Hire staff open a bait boat's battery compartment many times a day without tools, and between times rain and waves must stay out. The opening is 140 x 108 mm with 22 mm corner radii, ringed by an upright edge 2.2 mm thick that rises 10 mm from the deck. The deck is flat there except toward the bow, where it falls away: 5 mm outside the opening's two front corners it lies about 10 mm lower. M4 threads for thumb screws are set in the deck 68 mm to each side of the opening's middle. Leads in the opening loop up to 8 mm above the deck. A ring of closed-cell foam, 3 mm wide and 3 mm thick, goes on top of the upright edge and should be squeezed by about 30%. We need 2,000 covers a year.

How hard the seal is pressed must not depend on who turns the screws. Two ears, 3 mm thick, therefore land on the deck itself, and the roof's underside then stands 12.1 mm up. That leaves 2.1 mm over the upright edge for 3 mm of foam, a squeeze of 30%.

The roof carries a low inner rib that forms, with the skirt, a groove 3.4 mm wide to hold the foam in place. The skirt reaches down to the flat of the deck with 0.6 mm of play round the edge. At the two front corners the deck falls away and leaves up to about 10 mm open under the skirt, but the skirt still laps the edge by 10 mm, so spray does not strike the seal directly.

With only two screws the roof must not bow between them. Five ribs, 2.6 mm deep, run across from one side to the other, and still clear the leads. It is moulded in ABS without slides, 2.2 mm thick in the roof and 1.9 to 2.0 mm in the skirt.

CAD program (build123d, mm):

```python
"""Hatch."""

import math
from build123d import *

WALL = 2.2  # roof
DRAFT = 1
TONGUE_W = 2.2
FOAM_GROOVE = 3.4
FOAM_GAP = 2.1
HATCH_L = 140
HATCH_W = 108
HATCH_R = 22
COAMING_H = 10
HATCH_SCREW = 68
SIDES = (1, -1)


def lean(height, angle=DRAFT):
    """How far a drafted face moves over a height."""
    return abs(height) * math.tan(math.radians(angle))


def oblong(x, length, width, radius, z, grow=0, y=0):
    """A rectangle with round corners at height z, grown all round."""
    with BuildSketch(Plane.XY.offset(z)) as face:
        with Locations((x, y)):
            RectangleRounded(length + 2 * grow, width + 2 * grow, radius + grow)
    return face.sketch


def frame(outline, middle, width, z0, z1):
    """A band of a width that runs round an outline, its middle that far outside it."""
    with BuildPart() as band:
        extrude(outline(z0, middle + width / 2), z1 - z0)
        extrude(outline(z0, middle - width / 2), z1 - z0, mode=Mode.SUBTRACT)
    return band.part


def both(spots):
    """Places on the port side, with their twins to starboard."""
    return [(x, side * y) for side in SIDES for x, y in spots]


def lid_outline(z, grow=0):
    return oblong(0, HATCH_L, HATCH_W, HATCH_R, z, grow)


HATCH_EAR_T = 3

roof, inner, outer = COAMING_H + FOAM_GAP, (TONGUE_W - FOAM_GROOVE) / 2, (TONGUE_W + FOAM_GROOVE) / 2
with BuildPart() as hatch:
    extrude(lid_outline(0, outer + WALL), roof + WALL, taper=1.5)
    fillet(hatch.edges().group_by(Axis.Z)[-1], 1.5)
    with BuildSketch():
        SlotCenterToCenter(2 * HATCH_SCREW, 15, rotation=90)
    extrude(amount=HATCH_EAR_T, taper=2)
    extrude(lid_outline(0, outer + lean(roof)), roof, taper=DRAFT, mode=Mode.SUBTRACT)
    add(frame(lid_outline, inner - 0.7, 1.4, roof - 3, roof))
    with BuildSketch(Plane.XY.offset(roof)):
        with GridLocations(23, 1, 5, 1):
            Rectangle(1.3, HATCH_W - 2)
    extrude(amount=-2.6)
    with Locations(*both([(0, HATCH_SCREW)])):
        Hole(2.15)

result = hatch.part
```
